- One of four struts that carry a camera head in front of a robot's conveyor; one a year.
- Datum: the centre of its foot, on a vertical aluminium plate that faces inward across the robot.
- Its top meets the underside of a horizontal aluminium plate, centred 38 mm forward, 261 mm inward and 397 mm up from the datum.
- A matching strut from the other side arrives under the same plate, 28 mm further inward, so the top must keep to its own side.
- The camera head weighs about 0.4 kg. Its centre of mass lies about 90 mm above the underside of the horizontal plate, midway between the two struts' tops. A collision of 8 g makes that 31 N, in any direction.
- Both joints are permanent.

The two end points are √(38² + 261² + 397²) = 477 mm apart, and a straight strut is the lightest link between them. I use 20 × 20 × 1.5 mm 6061 tube, which welds to both plates.

Strength is no issue. The head's centre of mass is √(38² + 275² + 487²) = 560 mm from the foot. Even if this leg alone took the 31 N as a cantilever, the stress would be 31 × 560 / 637 = 27 MPa for a blow square to a face of the tube, and √2 times that, 39 MPa, for one along its diagonal.

The ends make the work. The tube is turned about its axis so that the foot's mitre tilts across one pair of faces only. That cut lies 56.8° off square and gives a 36.5 × 20 mm footprint to weld round. The top is cut horizontal, 33.6° off square.

Welding closes both ends, so a 3 mm hole through two walls at mid-length lets the hot air out.

CAD program (build123d, mm):

```python
"""Left mast leg."""

from math import dist
from build123d import *

X, Y, Z = Vector(1, 0, 0), Vector(0, 1, 0), Vector(0, 0, 1)
VENT = 3
BASE_WIDTH = 954
RAIL_W = 20
WALL = 1.5
TOWER_Y = 285
PLATE_T = 5
TOWER_IN = TOWER_Y - PLATE_T
CRUSH_PLAY = 0.2
MAST_TUBE = 20
MAST_FOOT_T = 5
MAST_TOP_Z = 875
MAST_Y = TOWER_IN - MAST_FOOT_T
LEG_FROM, LEG_TO = (208, MAST_Y, 478), (246, 14, MAST_TOP_Z)


def bores(plane, points, d, depth=None):
    """Holes square to a plane: right through, or so deep into the piece behind it."""
    with BuildSketch(plane, mode=Mode.PRIVATE) as circles:
        with Locations(*points):
            Circle(d / 2)
    extrude(circles.sketch, amount=-depth if depth else BASE_WIDTH, both=not depth, mode=Mode.SUBTRACT)


def tube(ends, height, across=(), down=(), width=RAIL_W, crushed=()):
    """A rectangular tube along X. across: (x, z, d) of holes through both sides; down: (x, d) through top and bottom;
    crushed: (x, outside, bore) of crush tubes, which enter by the +Y side."""
    with BuildPart() as piece:
        with BuildSketch(Plane.YZ.offset(ends[0])):
            Rectangle(width, height)
            Rectangle(width - 2 * WALL, height - 2 * WALL, mode=Mode.SUBTRACT)
        extrude(amount=ends[1] - ends[0])
        for x, z, d in across:
            bores(Plane.XZ, [(x, z)], d)
        for x, d in down:
            bores(Plane.XY, [(x, 0)], d)
        for x, outside, bore in crushed:
            bores(Plane.XZ, [(x, 0)], bore)
            bores(Plane((0, width / 2, 0), x_dir=X, z_dir=Y), [(x, 0)], outside + CRUSH_PLAY, WALL)
    return piece.part


def strut_plane(a, b):
    """A strut's own axes: X along it from its foot, Z square to the robot's width."""
    along = (Vector(b) - Vector(a)).normalized()
    return Plane(a, x_dir=along, z_dir=along.cross(Y))


def strut_cuts(a, b, top):
    """Length of a strut, and the normals of its foot and its top in its own axes."""
    plane = strut_plane(a, b)
    normals = [Vector(*(n.dot(axis) for axis in (plane.x_dir, plane.y_dir, plane.z_dir))) for n in (Y, top)]
    return dist(a, b), [n if n.X > 0 else -n for n in normals]


a = LEG_FROM
b = LEG_TO
top = Z

length, (foot, head) = strut_cuts(a, b, top)
with BuildPart() as piece:
    add(tube((-2 * MAST_TUBE, length + 2 * MAST_TUBE), MAST_TUBE, down=[(length / 2, VENT)], width=MAST_TUBE))
    split(bisect_by=Plane((0, 0, 0), z_dir=foot), keep=Keep.TOP)
    split(bisect_by=Plane((length, 0, 0), z_dir=head), keep=Keep.BOTTOM)

result = piece.part
```
